Please design the top plate of a small classroom robot. Measure from its centre, x lengthwise. It is clamped on four 1/8 in rods at x ±93, y ±52, between washers 15.5 mm across. It carries a 90 g control board with bare solder joints, on spacers, held from above by M3 screws at x ±69, y ±28, tightened to 0.1 N m. The cells of a pack lie 14 mm below the plate at the rear pair, so nobody can hold a nut there.

Leads 1.2 mm thick come up from below: four together at x -99, y -32, and along y 54 one each at x -66, -58, -28 and 28 and two each at x 1 and 17. Nothing the robot hits may pinch them. The front bumper levers, when pressed, still stand at x -106; the plate must stay behind them. Indoor use, 1,000 a year.

The plate has to insulate, because solder joints lie over it, and it is flat. That points to 3 mm acrylic, laser-cut, with no mould to pay for.

The washers set the width: 52 + 7.75 = 59.75 mm, so 120 mm just holds them. A length of 210 mm puts the front edge at x -105, behind the pressed levers.

The rod holes are 3.4 mm. The four board holes are drilled and tapped M3 in the plate itself, which does away with nuts over the cell pack. At 0.1 N m a screw pulls about 0.1 / (0.2 × 0.003) = 167 N, spread over six turns of thread. These holes are drilled because a laser-cut edge would craze when tapped.

The leads get seven 4 mm holes. Four 1.2 mm leads bunch to 2.9 mm, so the fullest hole still has room. All seven are centred 6 mm inside the outline, where an obstacle can't reach the leads.

The model, in CadQuery:

```python
"""Upper deck."""

import cadquery as cq

DECK_L, DECK_W, DECK_T, DECK_CORNER = 210, 120, 3, 2
ROD_X, ROD_Y = 93, 52
M3 = 3
M3_CLEAR = 3.4
WAY_D, FRONT_WAY, FAR_WAY_Y = 4, (-99, -32), 54  # holes that guide the leads through the upper deck, inside its outline
FAR_WAYS = {"logic plus": -66, "logic minus": -58, "motor plus": -28, "left motor": 1, "right motor": 17, "motor minus": 28}
FIXING_X, FIXING_Y = 69, 28  # the control board's screws go into threads in the upper deck at 0.1 N m: 170 N, and the threads bear 650


def corners(x, y):
    return [(-x, -y), (x, -y), (-x, y), (x, y)]


FIXINGS = corners(FIXING_X, FIXING_Y)
UPPER_HOLES = [(at, M3_CLEAR) for at in corners(ROD_X, ROD_Y)] + [(at, WAY_D) for at in [FRONT_WAY] + [(x, FAR_WAY_Y) for x in FAR_WAYS.values()]]
holes = UPPER_HOLES + [(at, M3) for at in FIXINGS]

plate = cq.Workplane("XY").rect(DECK_L, DECK_W).extrude(DECK_T).edges("|Z").fillet(DECK_CORNER)

drills = cq.Workplane("XY")
for at, d in holes:
    drills = drills.moveTo(*at).circle(d / 2)

result = plate.cut(drills.extrude(DECK_T))
```
